Hoses and tubes go into a compressor's base from below. Afterwards something has to close that gap, so that the fan draws air through its filter mat and not off the ground.

The gap lies between two fork tunnels, whose faces are 210 mm apart. In front and behind, two upright walls stand 416.5 mm apart, inner face to inner face. Measured from the ground and the middle of the gap, M6 screws come through both walls at ±60 mm, 15 mm up. They are driven from outside, and nobody can hold a nut inside. The closing piece must stay at least 3 mm off the ground and may reach 75 mm up.

Suction is taken as 200 Pa. Expect dust and damp. It comes off when a hose is changed. We build 1,500 machines a year.

Suction lifts this piece with only 200 Pa × 0.209 m × 0.4155 m = 17 N, so 1 mm sheet is enough. I take galvanised steel DX51D, laser cut and folded, which stands damp without paint.

It is a shallow tray turned upside down, 415.5 × 209 mm, with its top 30 mm above the ground. That leaves 0.5 mm beside each tunnel and 0.5 mm at each end. A tray of the full 416.5 mm has no play between the two walls, so one folded slightly long jams as it is pushed up from below. At 1 mm less it goes in, and the screws then draw the flanges to the walls.

The end flanges are 26 mm deep and lie flat against the two walls. They reach down to 4 mm above the ground, which puts the screws well inside them. Each has two 8.75 mm holes for M6 clinch nuts, so the screws find a fixed thread. The side flanges only stiffen the long edges, and 15 mm does for that.

The model, in FreeCAD:

```python
"""Duct floor. z = 0 is its top, 30 mm above the ground; y = 0 is midway between the tunnels; the walls' inner faces are at x = -313.5 and x = 103."""

import math
import FreeCAD as App
import Part
from FreeCAD import Vector

X, Y, Z = Vector(1, 0, 0), Vector(0, 1, 0), Vector(0, 0, 1)

CLINCH = {3: (4.2, 6.3, 1.5), 4: (5.4, 7.9, 2), 5: (6.4, 8.7, 2), 6: (8.75, 11, 4)}
LENGTH = 630
END = LENGTH / 2
BASE_T = 2
FRAME_T = 1.5
PANEL_T = 1
PANEL_RIM = 15
BAFFLE_X = 105
FORK_W = 130
FORK_YS = (-170, 170)
FLOOR_W = 2 * FORK_YS[1] - FORK_W - 1
FLOOR_Z = 30
FLOOR_PLAY = 0.5  # at each end, to go in between the walls; the screws take it up
SCREW_IN = 15  # from a fold to the screws in its flange
FLOOR_SCREWS = [(y, FLOOR_Z - SCREW_IN) for y in (-60, 60)]


def flange(corner, back, run, depth, t):
    """A flange folded down from the sheet, with its bend; back points into the sheet, run along the fold."""
    def at(u, v):
        return corner + back * u - Z * v

    outer = 2 * t - 2 * t * math.sqrt(0.5)
    inner = 2 * t - t * math.sqrt(0.5)
    profile = Part.Wire([
        Part.Arc(at(2 * t, 0), at(outer, outer), at(0, 2 * t)).toShape(),
        Part.LineSegment(at(0, 2 * t), at(0, depth)).toShape(),
        Part.LineSegment(at(0, depth), at(t, depth)).toShape(),
        Part.LineSegment(at(t, depth), at(t, 2 * t)).toShape(),
        Part.Arc(at(t, 2 * t), at(inner, inner), at(2 * t, t)).toShape(),
        Part.LineSegment(at(2 * t, t), at(2 * t, 0)).toShape(),
    ])
    return Part.Face(profile).extrude(run)


near, far = -FLOOR_W / 2, FLOOR_W / 2
depth = FLOOR_Z - 2 * BASE_T
left, right = FRAME_T - END + FLOOR_PLAY, BAFFLE_X - BASE_T - FLOOR_PLAY

# The flat sheet ends where the bends begin
bend = 2 * PANEL_T
flat_l = right - left - 2 * bend
flat_w = far - near - 2 * bend
sheet = Part.makeBox(flat_l, flat_w, PANEL_T, Vector(left + bend, near + bend, -PANEL_T))

part = sheet.multiFuse([
    flange(Vector(left, near + bend, 0), X, Y * flat_w, depth, PANEL_T),
    flange(Vector(right, near + bend, 0), -X, Y * flat_w, depth, PANEL_T),
    flange(Vector(left + bend, near, 0), Y, X * flat_l, PANEL_RIM, PANEL_T),
    flange(Vector(left + bend, far, 0), -Y, X * flat_l, PANEL_RIM, PANEL_T),
]).removeSplitter()

# Clinch nut holes in the front and rear flanges
holes = []
for y, z in FLOOR_SCREWS:
    holes.append(Part.makeCylinder(CLINCH[6][0] / 2, 6, Vector(-END, y, z - FLOOR_Z), X))
    holes.append(Part.makeCylinder(CLINCH[6][0] / 2, 6, Vector(BAFFLE_X, y, z - FLOOR_Z), -X))

result = part.cut(holes)
Part.show(result)
```
